The camera ball under our drone hangs from a one-sided yoke. Your part is its top, between pan motor and side arm. All sizes in mm from the ball's centre, z up the pan axis, x toward the arm.

- Pan motor: its output face lies at z 74, 43 across, with a 15.9 pilot 1.5 long, four M3 threads at radius 12 on the diagonals, and an 8 mm bore for wires.
- Side arm: its top face is at z 56, from x 28.5 to 45, with M3 inserts at (36,±24). A cover continues it outward. Both follow a cone that is 51 in radius at z 56 and narrows upward at 15°.
- Wires, a bundle of 4.5, run from the motor's bore to a connector in the arm at x 37 to 43, y 0.
- The ball, radius 64, turns beneath.

The ball's centre may be pulled down with 50 N. Rain. 80 a year.

The shape is a disc that grows into a cone on one side, hollowed by a sphere, with screws from both faces and a hidden wire channel. Sintered PA12 makes it in one piece at this volume; it is painted afterwards.

A sphere of 65.2 mm radius is cut from below, so the ball turns with 1.2 mm of gap. The disc is 86 mm across, and its top lies on the motor's face, centred by a 16.1 mm recess. The motor's screws go in from below and leave 5 mm of nylon under their heads.

At the arm, 50 N pulling at x 0 levers on the edge at x 45, which is 9 mm from the screws: 50 × 45 / 9 = 250 N on two M3. Their heads sit on 6 mm of nylon. Round all the way up, the 6.2 mm holes above the heads would leave only 0.06 mm of wall to the cone at z 74, too thin to sinter. So a slot 6.2 mm wide opens each hole outward through the cone from z 70 up; the wall below is at least 1.1 mm.

The wires lie in a channel 5 mm wide and 7 mm deep, which turns down into the arm. Left open, it would let in rain: the motor covers it only to x 21.5, and it runs on to x 42. A sponge strip 6 mm wide and 3 mm thick is pressed into its top from x 18.5, which is 3 mm under the motor, to x 42; the loose wires flatten into the 4 mm below. At the channel's foot the hollow leaves a slit 1.1 mm high toward the ball, which is filled with silicone sealant when the cap is screwed to the arm. A pocket on the far side saves weight, and a 3 mm hole drains it.

CAD program (build123d, mm):

```python
"""Yoke cap."""

import math
from collections import namedtuple
from build123d import *

PITCH = {2: 0.4, 2.5: 0.45, 3: 0.5, 4: 0.7, 5: 0.8, 6: 1}  # ISO metric coarse
CLEAR = {2: 2.4, 2.5: 2.9, 3: 3.4, 4: 4.5, 6: 6.6}  # ISO 273 medium
HEAD_ROOM_D = 6.2
DRIVE_BORE = 8
DRIVE_ROTOR_D = 43
DRIVE_OUTPUT_R = 12
DRIVE_PILOT_D = 16
BALL_R = 64
YOKE_X = 28.5
COVER_X = 45
YOKE_CONE = 15
CAP_D, CAP_Z = 86, (56, 74)
YOKE_SCREWS = [(36, 24), (36, -24)]
YOKE_SCREW_Z = 62
YOKE_SLOT_Z = 70  # from here up the head holes are open outward
CAP_SEAT = 69
CAP_GAP, CAP_POCKET_X, CAP_POCKET_Z, CABLE_WAY_W, CABLE_WAY_Z = 1.2, 20, 64, 5, 67


def facing(heading, lean=0):
    """The unit vector that points to a heading, raised by lean."""
    return Vector(1, 0, 0).rotate(Axis.Y, -lean).rotate(Axis.Z, heading)


def spots(points, z=0, turn=Location()):
    return [Pos(x, y, z) * turn for x, y in points]


def ring(radius, count, start=0):
    return [tuple(facing(start + 360 * k / count) * radius)[:2] for k in range(count)]


OUTPUT_SCREWS = ring(DRIVE_OUTPUT_R, 4, 45)
CUT = Mode.SUBTRACT
Drilling = namedtuple("Drilling", "place d depth thread")  # runs along -Z of its place; thread: the depth tapped


def rod(d, z0, z1, mode=Mode.ADD):
    with Locations((0, 0, (z0 + z1) / 2)):
        Cylinder(d / 2, abs(z1 - z0), mode=mode)


def bore(d, z0, z1):
    rod(d, z0, z1, CUT)


def slab(x, y, z, mode=Mode.ADD):
    """A box between two values on each axis; one value is a width about the middle."""
    spans = [v if isinstance(v, tuple) else (-v / 2, v / 2) for v in (x, y, z)]
    with Locations(tuple(sum(span) / 2 for span in spans)):
        Box(*(abs(b - a) for a, b in spans), mode=mode)


def holes(places, d, depth, thread=0):
    return [Drilling(place, d, depth, thread) for place in places]


def drill(drillings):
    for hole in drillings:
        with Locations(hole.place):
            bore(hole.d - PITCH[hole.d] if hole.thread else hole.d, 0, -hole.depth)
            if hole.thread:
                bore(hole.d, 0, -hole.thread)


def yoke_body(inset):
    """The ball's sphere, which runs out upward into a cone."""
    r = BALL_R - inset
    touch = Vector(r, 0).rotate(Axis.Z, YOKE_CONE)
    top = (touch.X - (CAP_Z[1] - touch.Y) * math.tan(math.radians(YOKE_CONE)), CAP_Z[1])
    with BuildPart() as body:
        with BuildSketch(Plane.YZ):
            with BuildLine():
                RadiusArc((0, -r), touch, -r)
                Polyline(touch, top, (0, CAP_Z[1]), (0, -r))
            make_face()
        revolve(axis=Axis.Z)
    return body.part


with BuildPart() as cap:
    add(yoke_body(0))
    slab((YOKE_X, BALL_R), 2 * BALL_R, CAP_Z, Mode.INTERSECT)
    rod(CAP_D, *CAP_Z)
    Sphere(BALL_R + CAP_GAP, mode=CUT)
    with BuildSketch(Plane.XY.offset(CAP_Z[1])):  # lightening pocket
        Circle(CAP_D / 2 - 3)
        Circle(DRIVE_ROTOR_D / 2 + 2, mode=CUT)
        split(bisect_by=Plane.YZ.offset(CAP_POCKET_X), keep=Keep.BOTTOM)
    extrude(amount=CAP_POCKET_Z - CAP_Z[1], mode=CUT)
    bore(DRIVE_PILOT_D + 0.1, CAP_Z[1] - 2, CAP_Z[1])
    slab((-DRIVE_BORE / 2, COVER_X - 3), CABLE_WAY_W, (CABLE_WAY_Z, CAP_Z[1]), CUT)  # cable way; a sponge strip closes its top
    slab((YOKE_X + 3, COVER_X - 3), CABLE_WAY_W, CAP_Z, CUT)
    drill(holes(spots([(6 - CAP_D / 2, 0)], CAP_POCKET_Z), 3, CAP_POCKET_Z - CAP_Z[0]))  # drain
    drill(holes(spots(OUTPUT_SCREWS, CAP_Z[1]), CLEAR[3], CAP_Z[1] - CAP_SEAT))
    drill(holes(spots(OUTPUT_SCREWS, CAP_SEAT), HEAD_ROOM_D, CAP_SEAT - CAP_Z[0]))
    drill(holes(spots(YOKE_SCREWS, CAP_Z[1]), HEAD_ROOM_D, CAP_Z[1] - YOKE_SCREW_Z))
    drill(holes(spots(YOKE_SCREWS, YOKE_SCREW_Z), CLEAR[3], YOKE_SCREW_Z - CAP_Z[0]))
    for x, y in YOKE_SCREWS:  # slots in place of a wall too thin to sinter
        with Locations(Pos(x, y, 0) * Rot(0, 0, math.degrees(math.atan2(y, x)))):
            slab((0, HEAD_ROOM_D), HEAD_ROOM_D, (YOKE_SLOT_Z, CAP_Z[1]), CUT)

result = cap.part
```
